- Keeps oil drips off a rail on the front of a gantry beam while a carriage runs past.
- Datum: beam centre and the channel's floor, heights outward from it.
- End blocks: lands at height 39, M4 threads at x = ±252, 15.5 above and below centre. They run from x = ±236 to ±258.
- Carriage: 100 long, travels ±150. Its plate reaches height 31, with a raised land to 34 near the middle. Two risers pass outside the cover, inner faces 42.5 from centre, and carry the head's back at height 46.
- The cover is held only at its ends.
- Wiped clean; always in view.
- 300 needed each year.

The cover has to live in the tunnel between carriage plate and head, so its section is constant and long: an extrusion, in 6063, sawn to 516 and powder coated.

It is 82 across, which leaves 1.5 to each riser. The crown rises to 44, 2 short of the head. Skirts come down to 34, 3 above the carriage plate, so a drip leaves the edge outside the guide. The wall is 2.5. Crown and skirts also stiffen a span of 472 between the blocks.

Under the crown the inside is curved, so two flat pads, 9 wide, are extruded on it at height 39 to sit on the blocks. The four screws pass through them. Their heads lie at 43, about level with the crown there, so that a cloth doesn't catch. An ISO 7046 M4 head is 8.4 across but needs a countersink of 9.4 to lie flush, so the countersinks are 11.4 across at height 44. Cut for a head 7.5 across, they would be 9.5 there, and the heads would stop near 43.95, about 0.65 proud of the crown. At the surface the countersinks leave 1 of metal to the sawn ends.

The model, in OpenSCAD:

```openscad
// X cover. Its length, x in the brief, runs along y here; z is the height from the channel's floor.

$fn = 96;
eps = 0.01;

SIDES = [-1, 1];
CLEAR = 4.5;      // M4 clearance
SUNK_HEAD = 9.4;  // countersink in which an M4 ISO 7046 head lies flush
COVER_T = 2.5;
COVER_W = 82;
COVER_EDGE = 39;
COVER_SKIRT = 34;
COVER_ROUND = 1.5;
X_COVER_HALF = 258;
X_COVER_CROWN = 44;
X_COVER_SCREW = [15.5, 252];
X_COVER_SINK = X_COVER_CROWN - 1;  // where the heads lie, just under the crown

// A section with upright sides and an arched top, from foot up to crown.
module arch(half, foot, edge, crown) {
    rise = crown - edge;
    r = (half * half + rise * rise) / (2 * rise);
    intersection() {
        translate([0, crown - r]) circle(r, $fn = 720);
        translate([-half, foot]) square([2 * half, crown - foot + 1]);
    }
}

module x_cover_section() {
    half = COVER_W / 2;
    inner = half - COVER_T;
    below = COVER_SKIRT - 5;

    difference() {
        offset(r = COVER_ROUND) offset(delta = -COVER_ROUND)
            arch(half, below, COVER_EDGE, X_COVER_CROWN);
        arch(inner, below - 1, COVER_EDGE - 2, X_COVER_CROWN - COVER_T);
        // square ends on the skirts
        translate([-half - 1, below - 1])
            square([COVER_W + 2, COVER_SKIRT - below + 1]);
    }
    for (k = SIDES)
        translate([k * X_COVER_SCREW[0], COVER_EDGE + 1.5])
            square([9, 3], center = true);  // pads that rest on the end blocks
}

// Clearance hole and countersink, down from the crown.
module screw_hole() {
    across = SUNK_HEAD + 2 * (X_COVER_CROWN - X_COVER_SINK);
    sink = (across - CLEAR) / 2;

    translate([0, 0, COVER_EDGE - eps])
        cylinder(d = CLEAR, h = X_COVER_CROWN - COVER_EDGE + eps);
    translate([0, 0, X_COVER_CROWN - sink])
        cylinder(d1 = CLEAR, d2 = across, h = sink);
}

difference() {
    rotate([90, 0, 0])
        linear_extrude(height = 2 * X_COVER_HALF, center = true)
            x_cover_section();
    for (j = SIDES, k = SIDES)
        translate([j * X_COVER_SCREW[0], k * X_COVER_SCREW[1], 0])
            screw_hole();
}
```
